The top flange of an acrylic caravan window sits in an aluminium rail with a gap on the cabin side. This part fills the gap and presses the flange outward on to the key that carries the pane.

Heights are from the rail's lower edge, the mouth of the gap:
- gap 2.2 mm wide between flange and rail, 566 mm long;
- rail wall beside the gap 1.5 mm thick;
- a rounded barb on that wall, 0.4 mm proud, centred 1.2 mm up;
- a rib crosses the gap from 12.7 mm up.

It goes in from below by hand after the pane is in the rail, and must stay in on the road. The acrylic slides about 1 mm at each end as it warms. Rain, sun, −20 to 60 °C. 10,000 a year.

A solid strip of EPDM suits this: it stands weather and gives as the acrylic moves. It is extruded and cut to 566 mm, the length of the pane.

The body is 2.7 mm thick in a 2.2 mm gap, a squeeze of 0.5 mm or 19%, which keeps the flange pressed outward. It reaches 10 mm up, short of the rib, and the last 3 mm taper to 1.2 mm so that it starts easily.

Below 2.4 mm the section narrows to the gap's own 2.2 mm. The thicker part above that step sits behind the barb, which resists its slipping back out. A lip hangs 2 mm below the mouth and laps 1 mm under the rail's wall. It stops the push and covers the gap.

The part in FreeCAD (millimetres):

```python
"""Rail insert."""

import FreeCAD as App
import Part
from FreeCAD import Vector

PANE_W = 566
FORMED = 2.8
RAIL_WALL = 1.5
BARB_UP = 1.2
WEDGE_GAP, WEDGE_T, WEDGE_H = 2.2, 2.7, 10  # the insert is a glazing wedge on the cabin side, drawn unsqueezed
INSERT_LIP = 2
CHANNEL = FORMED + WEDGE_GAP
RAIL_T = CHANNEL + 2 * RAIL_WALL

flange, waist = WEDGE_GAP - CHANNEL / 2, 2 * BARB_UP

# section corners (y, z, radius)
corners = [
    (flange, -INSERT_LIP, 0.3),
    (flange, WEDGE_H, 0.4),
    (flange - 1.2, WEDGE_H, 0.4),
    (flange - WEDGE_T, 0.7 * WEDGE_H, 1),
    (flange - WEDGE_T, waist, 0.3),
    (-CHANNEL / 2, waist, 0),
    (-CHANNEL / 2, 0, 0),
    (0.5 - RAIL_T / 2, 0, 0.6),
    (0.5 - RAIL_T / 2, -INSERT_LIP, 0.8),
]

points = [Vector(-PANE_W / 2, y, z) for y, z, _ in corners]
wedge = Part.Face(Part.makePolygon(points + points[:1])).extrude(Vector(PANE_W, 0, 0))
for y, z, radius in corners:
    if radius:
        middle = Vector(0, y, z)
        edge = min(wedge.Edges, key=lambda e: e.CenterOfMass.distanceToPoint(middle))
        wedge = wedge.makeFillet(radius, [edge])

result = wedge
Part.show(result)
```
